One part must carry a music box's movement on the floor and pass its sound down, in a room of 57×44×31 mm; 200,000 a year. From the middle of the floor's top (x right, y back, z up), a drum turns about x=11, z=10, on a 2 mm pin ending at y=17.9 and an M4×8 cone screw meeting it at y=−12.9, while its spring presses on a face at y=15.8; a comb's heel lies at z=10.95, its rear edge at y=8.8, its root line through (−10.6, −1.2) at 20° to y, its thread-rolling M3 screws at (−14, −7.2) and (−18.3, 4.8). A 2.5 mm crank shaft, laid in from above, runs along x at y=13.5, z=19, ends at x=−6 and pushes 30 N endwise; two plates with 1.3 mm holes, 5.2 mm apart, cover its bearings, and thread-rolling M2 screws rise at (−18, −16), (−18, 14.5), (23, −2).

All these positions depend on one another, so I put them in one zinc die casting on a 52 × 40.4 × 1.8 mm base. Posts taper by 1 degree to leave the die.

The crank's two bearings are open slots, 2.6 mm wide, so the die forms them and the shaft drops in. Cast studs of 1.2 mm pass through the cover plates and are staked over. A third post, 3.4 mm thick, stops the shaft's end: 30 N, 17.2 mm above the base, gives about 50 MPa at its foot.

The comb's seat follows the whole slanted root line, and a 1 mm high fence squares the comb. The seat is cored from below and above to avoid a thick lump of metal. Screw holes are cored too, widest where each screw enters. Only the drum's bearings are machined, facing each other in one jig: a 2.03 mm reamed hole and the M4 thread.

CAD program (FreeCAD, mm):

```python
"""Frame."""

from math import cos, radians, sin, sqrt, tan
import FreeCAD as App
import Part
from FreeCAD import Vector

PLY = 3.5
CRANK_Y = 13.5
CRANK_Z = 22.5
WIRE = 2.5
MODULE = 0.4
WHEEL_TEETH = 32
WHEEL_R = MODULE * WHEEL_TEETH / 2
WHEEL_W = 3.6
HUB_L = 0.15
WORM_D = 6
WORM_R = WORM_D / 2 - MODULE
CLUTCH_GAP = 0.5
CLUTCH_PLAY = 0.03
WHEEL_LIFT = 1  # how far the drum's wheel can slide back: the clutch between them needs 0.4 to slip, so it still clears with the drum set a good half track too deep
SPRING_D = 5.4
DRUM_X, DRUM_Y, DRUM_Z = 11, -1.2, CRANK_Z - WORM_R - WHEEL_R
DRUM_R = 6.5
DRUM_L = 21
SHELL_T = 0.35
PIN_L = 0.75
PIN_RISE = 60
ROW_R = DRUM_R - 0.02  # the metal under each row of pins stays flat
PIN_R = ROW_R + PIN_L * sin(radians(PIN_RISE)) - SHELL_T / 2 * (1 - cos(radians(PIN_RISE)))
CAP_WALL = 1.2
LEAD_IN = 0.3
AXLE_D = 2
AXLE_PLAY = 0.03
TUNE = [(0, 0.348, [18]), (2, 0.361, [9, 15, 20]), (4, 0.372, [3]), (6, 0.38, [10]), (7, 0.365, [4, 12, 21]),
        (7, 0.325, [0, 6, 16]), (9, 0.267, [11, 19]), (11, 0.287, [0, 6, 16]), (11, 0.273, [4, 13, 21]), (12, 0.275, [10, 20]),
        (14, 0.294, [1, 7, 12]), (16, 0.314, [11, 19]), (18, 0.335, [9, 20]), (19, 0.337, [5, 13, 21]), (19, 0.318, [8, 17]),
        (21, 0.337, [3, 18]), (23, 0.358, [2, 15]), (24, 0.357, [14])]  # a tooth has five beats or more to die away, and no damper
TRACK = 1
SLIT = 0.4
TOOTH_L = 15
ROOT_SLANT = 20
COMB_L = 27.5
COMB_W = len(TUNE) * TRACK - SLIT
RELIEF = 1.05
HEEL_REAR = COMB_W / 2 + 1.2
SCREW_BACK = 5.6
SCREW_Y = 6
OVERLAP, TIP_RISE = 0.18, 2  # how far the pins reach past the tips, and the tips' height over the drum's axis: they lift 0.5
COMB_X = DRUM_X - sqrt((PIN_R - OVERLAP) ** 2 - TIP_RISE ** 2)
COMB_Z = DRUM_Z + TIP_RISE - RELIEF
BASE_X, BASE_Y, BASE_L, BASE_W, BASE_T, BASE_R, DRAFT, FILLET = 2, -1, 52, 40.4, 1.8, 3, 1, 0.4
WINDOW_X, WINDOW_Y, WINDOW_L, WINDOW_W = 7, -3.2, 25.6, 23
POST_R = 1
POST_RISE = 3.2
STOP_X, STOP_T, STOP_W = -7.5, 3.4, 6
INNER_X, OUTER_X, CRADLE_T, CRADLE_W, CRADLE_D = 0.5, 24.5, 4.4, 8.6, WIRE + 0.1
CRADLE_TOP = CRANK_Z + CRADLE_D / 2
PLATE_T = 0.6
STUD_D, STUD_PITCH, STUD_HEAD_D, STUD_HEAD_H = 1.2, 5.2, 1.9, 0.5
REAR_POST_T, FRONT_POST_T, DRUM_POST_W, FRONT_POST_Y = 2.8, 4.6, 8, -18
SEAT_W, SEAT_FRONT, SEAT_WALL, SEAT_DECK, SEAT_CORE, PILOT_L = 9.6, -9.4, 1.4, 6, 5.6, 5.2
FENCE_L, FENCE_T, FENCE_H = 5.5, 1.2, 1
MOUNTS, BOSS_D, BOSS_H = [(-18, -16), (-18, 14.5), (23, -2)], 5, 5
COMB_PILOT = 2.8
FLOOR_PILOT = 1.9
PILOT_MOUTH = 2.3
PIVOT_D = 4
CAP_AT = DRUM_L / 2 + CAP_WALL
WHEEL_AT = CAP_AT + CLUTCH_GAP + CLUTCH_PLAY
SPRING_AT, SPRING_L = WHEEL_AT + CAP_WALL, WHEEL_W - CAP_WALL + HUB_L + WHEEL_LIFT
REAR_POST_Y = DRUM_Y + SPRING_AT + SPRING_L + REAR_POST_T / 2 - (DRUM_Z - PLY - SPRING_D / 2) * tan(radians(DRAFT))


def root_x(y):
    """Where the comb's slanted root line crosses the track at y; the tips lie at x = 0."""
    return -TOOTH_L - y * tan(radians(ROOT_SLANT))


COMB_SCREWS = [(root_x(y) - SCREW_BACK, y) for y in (-SCREW_Y, SCREW_Y)]
STUDS = [(x, CRANK_Y + side * STUD_PITCH / 2) for x in (INNER_X, OUTER_X) for side in (-1, 1)]


def rectangle(length, width):
    """The corners of a centred rectangle, counterclockwise."""
    x, y = length / 2, width / 2
    return [Vector(-x, -y, 0), Vector(x, -y, 0), Vector(x, y, 0), Vector(-x, y, 0)]


def outward(a, b):
    """The outward normal of the side from a to b of a counterclockwise outline."""
    return (b - a).cross(Vector(0, 0, 1)).normalize()


def inset(corners, distance):
    """The corners of a convex outline whose sides all move inwards."""
    moved = []
    for i, corner in enumerate(corners):
        n1 = outward(corners[i - 1], corner)
        n2 = outward(corner, corners[(i + 1) % len(corners)])
        moved.append(corner - (n1 + n2) * (distance / (1 + n1.dot(n2))))
    return moved


def rounded(corners, radius):
    """A convex outline with rounded corners."""
    centres = inset(corners, radius)
    edges = []
    for i, centre in enumerate(centres):
        following = centres[(i + 1) % len(centres)]
        n1 = outward(centres[i - 1], centre)
        n2 = outward(centre, following)
        middle = (n1 + n2).normalize()
        start, end = centre + n1 * radius, centre + n2 * radius
        edges.append(Part.Arc(start, centre + middle * radius, end).toShape())
        edges.append(Part.LineSegment(end, following + n2 * radius).toShape())
    return Part.Wire(edges)


def drafted(corners, radius, height, taper):
    """A rounded prism that narrows from z = 0 to its height, up or down."""
    draw = abs(height) * tan(radians(taper))
    start = rounded(corners, radius)
    end = rounded(inset(corners, draw), radius - draw).translated(Vector(0, 0, height))
    return Part.makeLoft([start, end], True, True)


def drafted_pin(x, y, z, diameter, height, taper, direction=1):
    """A round pin that narrows along its height, up or down."""
    radius = diameter / 2
    return Part.makeCone(
        radius, radius - height * tan(radians(taper)), height, Vector(x, y, z), Vector(0, 0, direction)
    )


def fillet_end(shape, z):
    """Round the edges of the end face at z."""
    edges = [e for e in shape.Edges if all(abs(v.Z - z) < 1e-5 for v in e.Vertexes)]
    return shape.makeFillet(FILLET, edges)


def post(x, y, length, width, height):
    """A drafted post that stands on the floor."""
    return drafted(rectangle(length, width), POST_R, height, DRAFT).translated(Vector(x, y, 0))


def floor_pilots():
    """The floor screws' holes, cored from below: widest where the screws enter, and with a lead-in there."""
    pilots = [drafted_pin(x, y, 0, FLOOR_PILOT, BOSS_H, DRAFT) for x, y in MOUNTS]
    mouths = [drafted_pin(x, y, 0, PILOT_MOUTH, LEAD_IN, 45) for x, y in MOUNTS]
    return pilots + mouths


def make_frame():
    """The finished frame; z = 0 lies on the floor."""
    drum_h, cradle_h, seat_h = DRUM_Z - PLY, CRADLE_TOP - PLY, COMB_Z - PLY
    rear = HEEL_REAR + FENCE_T + FILLET
    outline = [  # it backs the whole root line
        Vector(root_x(rear), rear, 0),
        Vector(-COMB_L, rear, 0),
        Vector(root_x(SEAT_FRONT) - SEAT_W, SEAT_FRONT, 0),
        Vector(root_x(SEAT_FRONT), SEAT_FRONT, 0),
    ]

    base = drafted(rectangle(BASE_L, BASE_W), BASE_R, BASE_T, 2 * DRAFT).translated(Vector(BASE_X, BASE_Y, 0))
    parts = [drafted_pin(x, y, 0, BOSS_D, BOSS_H, 2 * DRAFT) for x, y in MOUNTS]
    # the crank's end stop and the posts of its two cradles
    for x, thickness, width in (STOP_X, STOP_T, STOP_W), (INNER_X, CRADLE_T, CRADLE_W), (OUTER_X, CRADLE_T, CRADLE_W):
        parts.append(post(x, CRANK_Y, thickness, width, cradle_h))
    # the axle's bearing
    parts.append(post(DRUM_X, REAR_POST_Y, DRUM_POST_W, REAR_POST_T, drum_h + POST_RISE))
    # holds the pivot screw
    parts.append(post(DRUM_X, FRONT_POST_Y, DRUM_POST_W, FRONT_POST_T, drum_h + DRUM_POST_W / 2))
    parts.append(drafted(outline, POST_R, seat_h, DRAFT).translated(Vector(COMB_X, DRUM_Y, 0)))
    frame = base.multiFuse(parts).removeSplitter()

    deck = next(
        f for f in frame.Faces if isinstance(f.Surface, Part.Plane) and abs(f.CenterOfMass.z - BASE_T) < 1e-3
    )
    feet = [e for w in deck.Wires if not w.isSame(deck.OuterWire) for e in w.Edges]
    frame = frame.makeFillet(FILLET, feet)

    window = drafted(rectangle(WINDOW_L, WINDOW_W), BASE_R, -BASE_T, 2 * DRAFT)
    frame = frame.cut(window.translated(Vector(WINDOW_X, WINDOW_Y, BASE_T)))

    # the seat is cored from below
    core_h = seat_h - SEAT_DECK
    core = fillet_end(drafted(inset(outline, SEAT_WALL), POST_R, core_h, 2 * DRAFT), core_h)
    frame = frame.cut(core.translated(Vector(COMB_X, DRUM_Y, 0)))
    # and from above, between its screws
    upper_h = SEAT_WALL - SEAT_DECK
    upper_core = fillet_end(drafted(rectangle(SEAT_CORE, SEAT_CORE), POST_R, upper_h, 2 * DRAFT), upper_h)
    upper_core = upper_core.rotated(Vector(0, 0, 0), Vector(0, 0, 1), ROOT_SLANT)
    frame = frame.cut(upper_core.translated(Vector(COMB_X + root_x(0) - SEAT_W / 2, DRUM_Y, seat_h)))

    # the fence squares the comb and puts it on the tracks
    fence = Part.makeBox(
        FENCE_L, FENCE_T, FENCE_H, Vector(COMB_X - COMB_L + 2 * POST_R, DRUM_Y + HEEL_REAR, seat_h)
    )
    frame = frame.fuse(fence)

    comb_pilots = [
        drafted_pin(COMB_X + x, DRUM_Y + y, seat_h, COMB_PILOT, PILOT_L, DRAFT, -1) for x, y in COMB_SCREWS
    ]
    frame = frame.cut(comb_pilots + floor_pilots())

    # the cradles are round below and open above
    x, r = INNER_X - CRADLE_T / 2, CRADLE_D / 2
    axis_z, open_z = cradle_h - r, cradle_h + CRADLE_D
    left, right = Vector(x, CRANK_Y - r, axis_z), Vector(x, CRANK_Y + r, axis_z)
    upper_left, upper_right = Vector(x, CRANK_Y - r, open_z), Vector(x, CRANK_Y + r, open_z)
    slot = Part.Wire([
        Part.Arc(left, Vector(x, CRANK_Y, axis_z - r), right).toShape(),
        Part.LineSegment(right, upper_right).toShape(),
        Part.LineSegment(upper_right, upper_left).toShape(),
        Part.LineSegment(upper_left, left).toShape(),
    ])
    cradles = Part.Face(slot).extrude(Vector(OUTER_X - INNER_X + CRADLE_T, 0, 0))
    frame = frame.cut(cradles)

    for y, thickness, hole in (REAR_POST_Y, REAR_POST_T, AXLE_D + AXLE_PLAY), (FRONT_POST_Y, FRONT_POST_T, PIVOT_D):
        drill = Part.makeCylinder(
            hole / 2, thickness, Vector(DRUM_X, y - thickness / 2, DRUM_Z - PLY), Vector(0, 1, 0)
        )
        frame = frame.cut(drill)

    # staked over the bearing plates
    studs = []
    for x, y in STUDS:
        studs.append(Part.makeCylinder(STUD_D / 2, PLATE_T, Vector(x, y, cradle_h)))
        studs.append(Part.makeCylinder(STUD_HEAD_D / 2, STUD_HEAD_H, Vector(x, y, cradle_h + PLATE_T)))
    return frame.multiFuse(studs).removeSplitter()


result = make_frame()
Part.show(result)
```
